- Top vent of a flooding underwater vehicle. It lets out the air trapped under the roof, and holds a float below the roof.
- Datum: the seat on the roof, z = 0, on the vehicle's axis.
- Roof: a dome of 184 mm radius with its top at 1, cut flat at the seat, 38 mm across; hole 30.5 mm from 0 to -12. An air gallery 34 mm across lies round the hole from -2.5 to -7.5, and four 4.5 mm holes at -5 lead the air into it from under the roof.
- Float: 33 mm thick, from -12 to -45, bore 30.6 mm. It lifts with 3.5 N.
- A nut M30 x 1.5, 6 mm high, clamps float and roof from below.
- A fixed mast, 12 mm across, stands on the axis up to -13, and the vehicle's roof lifts off over it.
- Sea water, sun, knocks from above.
- 25 a year.

One piece can be vent, clamp and passage for the mast if it is a hollow bolt. I turn it from acetal, which sea water leaves alone and which needs no coating. It must be a black, UV-stabilised grade, as the sun chalks and cracks natural acetal.

The stem is 30 mm across, to suit the nut, and reaches -52. The nut ends at -51, so 1 mm is spare; thread is cut only from -41 down. The bore is 16 mm, which leaves 2 mm all round the mast as the roof comes off.

Air reaches the bore through two 4.5 mm holes drilled right across at z = -5, in the middle of the gallery. They make four openings, 64 mm² together, and however the cap is turned the gallery feeds them.

The head is 41 mm across and 4 mm high. It slopes to a 1 mm edge, so little stands up to catch a line. The edge overhangs the roof's flat by 1.3 mm, but the gap under it is only 0.15 mm.

The model, in CadQuery:

```python
"""Crown cap. The shell's air vent; its stem carries the crown float, and the compass mast stands in its bore."""

import cadquery as cq

CROWN_CAP_D, CROWN_CAP_H, CROWN_HOLE = 41, 4, 16
CROWN_SEAT_Z, CROWN_BOSS_Z = 109, 97
BLEED_Z = 104
BLEED_D = 4.5
BLEED_ANGLES = (45, 135)
NUT_THREAD = 30
NUT_H = 6
CROWN_FLOAT_H = 33
CROWN_THREAD = [CROWN_BOSS_Z - CROWN_FLOAT_H - CROWN_SEAT_Z + z for z in (-NUT_H - 1, 4)]  # on the crown cap's stem


def bleed_hole(z, angle):
    return (
        cq.Workplane("YZ", origin=(0, 0, z))
        .circle(BLEED_D / 2)
        .extrude(CROWN_CAP_D / 2 + 0.5, both=True)
        .rotate((0, 0, 0), (0, 0, 1), angle)
    )


r, stem, bore, end = CROWN_CAP_D / 2, NUT_THREAD / 2, CROWN_HOLE / 2, CROWN_THREAD[0]
cap = (
    cq.Workplane("XZ")
    .polyline([
        (bore, CROWN_CAP_H - 0.5), (bore + 0.5, CROWN_CAP_H), (bore + 2, CROWN_CAP_H), (r, 1),
        (r, 0), (stem, 0), (stem, end + 1), (stem - 1, end), (bore, end),
    ])
    .close()
    .revolve(360, (0, 0), (0, 1))
)
for angle in BLEED_ANGLES:
    cap = cap.cut(bleed_hole(BLEED_Z - CROWN_SEAT_Z, angle))

result = cap
```
